Design the hand-opened battery door in the tail of a small quadcopter, 50,000 a year. Measured from the craft's centre on its shell joint (x right, y forward, z up), the opening is 27.4 mm wide with its top at z -4.7, in a rounded tail that reaches y -37 at the joint; hinge slots 1.8 mm high lie at y -32.8, z -18.2, from x 12.8 to 15.8 on both sides, and a 0.75 mm catch plate ends at z -4.7 with its front face at y -34.4, behind an 11 mm wide finger recess. The slots are open at the top, so that the door goes in from inside the shell; the battery cage, fitted after it, closes them. Two ribs on the cage, at x 11.9 on both sides and down to z -6.6, back the shut door's upper corners. The door also stows a mated connector, 6.4 mm deep, 3.6 mm high and 18 mm wide, centred at y -31.2, z -13.1, and stops a battery whose rear face lies at y -23.4 and pushes back with up to 4 N.

The door needs a hinge, a spring latch and a connector holder, so I mould all three in one ABS piece. The panel is 27 mm wide and 1.4 mm thick, and follows the tail. Two 1.6 mm pegs on 3.6 mm wide knuckles turn in the slots.

The latch is a tongue 8 mm wide and 1.1 mm thick where it bends, with a barb that catches 0.9 mm behind the plate. A single arm of 7.5 mm would strain 1.5 × 1.1 × 0.9 / 7.5² = 2.6 %, too much for ABS at every battery change. I fold the tongue back on itself, so that its lower arm bends too. The finger ledge lands on that arm after about 1.8 mm, which prevents overbending.

Two forks, 6.6 mm either side of the middle, grip the connector, and it swings out with the door. Their upper prongs run on to y -23.4 and stop the battery. Small cheeks at the connector's ends keep it from sliding sideways.

CAD program (CadQuery, mm):

```python
"""Battery door."""

import math
import cadquery as cq

ROTOR_PITCH = 180
REACH = ROTOR_PITCH / math.sqrt(2)
ARM = -45  # rear right
DRAFT = 0.6
SHUT_OFF = 3  # draft where a mould's halves shut on each other
PLAY = 0.2
WAIST, POD_R = 37, 15
BODY_ROWS = [
    (0, WAIST / math.sqrt(2), WAIST / math.sqrt(2), 5, 8, 17),
    (1.5, 31, 21.8, 5, 8, 17),
    (7, 37, 18, 5, 6.5, 16),
    (18, 44.5, 15.5, 4.8, 4.5, 14),
    (35, 54, 13.8, 4.5, 3.4, 11),
    (56, 66, 12.6, 4, 3, 9),
    (76, 80, 11.8, 3.6, 2.8, 7),
    (93, 94, 11.7, 3.5, 2.8, 6),
    (106, 106, 12.6, 3.6, 2.8, 5),
    (117, 117, 14.3, 3.8, 2.9, 4),
    (REACH, REACH, POD_R, 4, 3, 4),
]
SECTIONS = (0, 0.5, 1, 1.4, 1.8, 2.15, 2.45, 2.75, 3, 3.25, 3.5, 3.75, 4, 4.3, 4.6, 5, 5.5, *range(6, 11))  # the rows that are lofted below the seam
SECTION_STEPS = 16
BELLY = [(0, 15.5), (38, 14.8), (55, 12.4), (72, 10.6), (90, 9.8), (104, 10), (122, 12), (150, 12)]  # depth by distance from the centre
BAY_DEPTH, BAY_FLAT, BAY_BLEND, BELLY_LEAN = 21, 11, 30, 2
DOOR_T = 1.4
KNUCKLE = 3.6
DOOR_W, DOOR_TOP, DOOR_CORNER, LATCH_W, NOTCH_W, NOTCH_Z = 27, -4.9, 3, 8, 11, -9.3
HINGE_Y = -32.8
HINGE_Z = -18.2
HINGE_D = 1.6
HINGE_X = 15.6
CATCH_Y = -34.4
CATCH_Z = DOOR_TOP + PLAY
BEND_Y = -26.6
LATCH_T = 1.1
LATCH_BARB = 0.9
LEDGE_T = 2.2  # the latch's finger ledge, which lands on the tongue's lower arm and so ends its travel
BATTERY = (17, 50, 11.5)
BATTERY_Y = 1.6
PACK_REAR = BATTERY_Y - BATTERY[1] / 2
POWER_SOCKET, POWER_GRIP, POWER_Y, POWER_Z = (6.4, 3.6, 10), 8, -31.2, -13.1  # BT2.0 pair on loose leads, stowed across the door
POWER_LONG = POWER_SOCKET[2] + POWER_GRIP
FORK_X, FORK_W = 6.6, 2.4  # two forks on the door hold that pair, and their upper prongs are the pack's rear stop


def slopes(table):
    rates = [[(q - p) / (b[0] - a[0]) for p, q in zip(a, b)] for a, b in zip(table, table[1:])]
    return [rates[0], *([2 * p * q / (p + q) if p * q > 0 else 0 for p, q in zip(a, b)] for a, b in zip(rates, rates[1:])), rates[-1]]


def along(table, s):
    """The values of a table at s, on a smooth curve that never overshoots them."""
    k = min(max(sum(row[0] <= s for row in table) - 1, 0), len(table) - 2)
    step = table[k + 1][0] - table[k][0]
    t, ends = (s - table[k][0]) / step, zip(table[k], table[k + 1], *slopes(table)[k : k + 2])
    return [a + t * t * (3 - 2 * t) * (b - a) + t * (1 - t) * step * ((1 - t) * p - t * q) for a, b, p, q in ends][1:]


def on_arm(u, v, z=0):
    c, s = math.cos(math.radians(ARM)), math.sin(math.radians(ARM))
    return (u * c - v * s, u * s + v * c, z)


def height(x, y):
    """How far the belly stands off the seam."""
    depth = along(BELLY, math.hypot(x, y))[0]
    t = min(max((BAY_BLEND - abs(x)) / (BAY_BLEND - BAY_FLAT), 0), 1)
    return depth + (BAY_DEPTH - depth) * (t - math.sin(math.tau * t) / math.tau)


def section(row, wing, wall):
    """Half a section of the skin, from the ridge to the seam, set in by wall."""

    def point(s, turn):
        ridge, u, v, _, below, _ = along([(k, *r) for k, r in enumerate(BODY_ROWS)], s)
        start, end = cq.Vector(on_arm(ridge, 0)), cq.Vector(on_arm(u, wing * v))
        n = below if wing < 0 else min(below, 4)  # the flanks are rounder than nose and tail
        size = (abs(math.cos(turn)) ** n + abs(math.sin(turn)) ** n) ** (1 / n)
        out, up = math.sin(turn) / size, math.cos(turn) / size
        inward = math.tan(math.radians(BELLY_LEAN)) * up * height(end.x, end.y) / (end - start).Length
        p = start + (end - start) * (out * (1 - inward))
        return cq.Vector(p.x, p.y, -up * height(p.x, p.y))

    across = (point(row, math.pi / 2) - point(row, 0)).cross(cq.Vector(0, 0, 1)).normalized()
    top, steps = point(row, 0), SECTION_STEPS
    slope = math.hypot(*(100 * (height(top.x + dx, top.y + dy) - abs(top.z)) for dx, dy in ((0.01, 0), (0, 0.01))))
    points = [top + cq.Vector(0, 0, wall * math.hypot(1, slope))]
    for turn in (k * math.pi / (2 * steps) for k in range(1, steps + 1)):
        onward = point(row + 0.01, turn) - point(row - 0.01, turn) if 0 < row < len(BODY_ROWS) - 1 else across * wing
        normal = onward.cross(point(row, turn + 0.01) - point(row, turn - 0.01)).normalized() * -wing
        flat = normal - across * normal.dot(across)
        points.append(point(row, turn) - flat * (wall / flat.dot(normal)))
    points[-1] = cq.Vector(points[-1].x, points[-1].y, 0)
    if wall:  # a room runs on past the seam
        points[-1] = points[-1] + (points[-1] - points[-2]) * (0.5 / abs(points[-2].z))
    ways = [(point(row, 0.01) - top) * (50 * math.pi / steps), points[-1] - points[-2]]
    return cq.Edge.makeSpline(points, tangents=ways, parameters=list(range(steps + 1)), scale=False)


def skin(wall=0.0):
    """The body below the seam: four lofted arms, each closed by a flat end. With wall: the room inside."""
    sections = [[section(row, wing, wall) for wing in (-1, 1)] for row in SECTIONS]
    arm = cq.Solid.makeLoft([cq.Wire.assembleEdges(pair) for pair in sections])
    right, left = sections[-1]
    seam = cq.Edge.makeLine(left.endPoint(), right.endPoint())
    faces = arm.Faces()[:2]  # the arm's two flanks
    faces.append(cq.Face.makeFromWires(cq.Wire.assembleEdges([right, left, seam])))
    faces += [f.mirror("YZ") for f in faces]
    faces += [f.mirror("XZ") for f in faces]
    shell = cq.Shell.makeShell(faces)
    rim = [e for e in shell.Edges() if e.Center().z > -0.01]
    lid = cq.Face.makeFromWires(cq.Wire.assembleEdges(rim))
    return cq.Workplane(obj=cq.Solid.makeSolid(cq.Shell.makeShell([*shell.Faces(), lid])).fix())


def rib(long, wide, tip, root, draft=DRAFT):
    """A drafted rib along y, long in x and wide in z at its tip."""
    grow = abs(tip - root) * math.tan(math.radians(draft))
    return cq.Workplane("ZX", origin=(0, root, 0)).rect(wide + 2 * grow, long + 2 * grow).extrude(tip - root, taper=draft)


def door_outline(front):
    """The door seen from behind, drawn forward to y = front."""
    half, top = DOOR_W / 2, DOOR_TOP
    return (
        cq.Workplane("XZ", origin=(0, front, 0))
        .polyline([(half - 0.2, top), (0.2 - half, top), (-half - 0.15, -25), (half + 0.15, -25)])
        .close()
        .extrude(15)
        .edges("|Y and >Z")
        .fillet(DOOR_CORNER)
    )


LATCH_LOW, LATCH_GAP = NOTCH_Z - LATCH_T, 1.5
LATCH_ROOT = NOTCH_Z + LATCH_GAP

latch_taper = rib(LATCH_W, 30, -23, -44)
# the tongue's lower arm widens toward the door
latch_flare = rib(LATCH_W, 30, BEND_Y + 1, -44, draft=SHUT_OFF).cut(
    cq.Workplane("XY", origin=(0, -35, NOTCH_Z + LATCH_GAP / 2)).box(40, 40, 40, centered=(True, True, False))
)

# a folded spring tongue with a finger ledge, and a barb whose face follows its swing
ledge, barb = DOOR_TOP - 0.5, CATCH_Z + LATCH_BARB
latch = (
    cq.Workplane("YZ")
    .polyline([(BEND_Y, LATCH_LOW), (-WAIST + 0.8, LATCH_LOW - 0.12), (-WAIST + 0.8, NOTCH_Z - 0.12), (BEND_Y, NOTCH_Z)])
    .threePointArc((BEND_Y + LATCH_GAP / 2, NOTCH_Z + LATCH_GAP / 2), (BEND_Y, LATCH_ROOT))
    .lineTo(CATCH_Y, ledge - LEDGE_T)
    .lineTo(-WAIST, ledge - LEDGE_T + 0.04)
    .lineTo(-WAIST, ledge - 0.05)
    .lineTo(CATCH_Y - 0.15, ledge)
    .lineTo(CATCH_Y + 0.35, barb)
    .lineTo(CATCH_Y + 0.75, barb - 0.01)
    .lineTo(CATCH_Y + 3.8, ledge - 0.6)
    .lineTo(BEND_Y, LATCH_ROOT + LATCH_T)
    .threePointArc((BEND_Y + LATCH_GAP / 2 + LATCH_T, NOTCH_Z + LATCH_GAP / 2), (BEND_Y, LATCH_LOW))
    .close()
    .extrude(LATCH_W, both=True)
    .intersect(latch_taper.union(latch_flare))
)

knuckles = (
    cq.Workplane("YZ", origin=(DOOR_W / 2 - KNUCKLE, HINGE_Y - 4, HINGE_Z))
    .slot2D(8 + 2.4, 2.4)
    .extrude(KNUCKLE + 1)
)
knuckles = knuckles.union(knuckles.mirror("YZ"))

# its slot narrows inward and grips the battery's connector
back, low, high = POWER_Y - POWER_SOCKET[0] / 2, POWER_Z - POWER_SOCKET[1] / 2, POWER_Z + POWER_SOCKET[1] / 2
fork = (
    cq.Workplane("YZ")
    .polyline([
        (-WAIST - 1, low - 1.2),
        (POWER_Y + 2, low - 1),
        (POWER_Y + 2, low - 0.3),
        (POWER_Y + 1.4, low - 0.03),
        (back, low + 0.02),
        (back, high - 0.02),
        (PACK_REAR, high + 0.09),
        (PACK_REAR, high + 1.9),
        (-WAIST - 1, high + 2.05),
    ])
    .close()
    .extrude(FORK_W, both=True)
    .intersect(rib(FORK_W - 0.2, 60, PACK_REAR + 1, -WAIST - 2))
)
cheek = rib(1.3, 1.6, POWER_Y + 1, -WAIST - 2)  # one at each end of the connector, under its leads
pin = (
    cq.Workplane("YZ", origin=(DOOR_W / 2 - 1, HINGE_Y, HINGE_Z))
    .circle(HINGE_D / 2)
    .extrude(HINGE_X - DOOR_W / 2 + 1)
)

door = (
    door_outline(HINGE_Y + 2)
    .intersect(skin())
    .cut(cq.Workplane("XY", origin=(0, HINGE_Y + 1.1, 0)).box(40, 4, 60).cut(knuckles))
    .cut(skin(DOOR_T).cut(knuckles))
    .cut(cq.Workplane("XY", origin=(0, -WAIST, NOTCH_Z - 0.1)).box(NOTCH_W, 8, 8, centered=(True, True, False)))
    .union(latch)
)
room = skin(DOOR_T / 2)
for way in (1, -1):
    door = door.union(fork.translate((way * FORK_X, 0, 0)).intersect(room))
    door = door.union(cheek.translate((way * (POWER_LONG / 2 + 0.75), 0, low)).intersect(room))
door = door.union(pin).union(pin.mirror("YZ"))

result = door
```
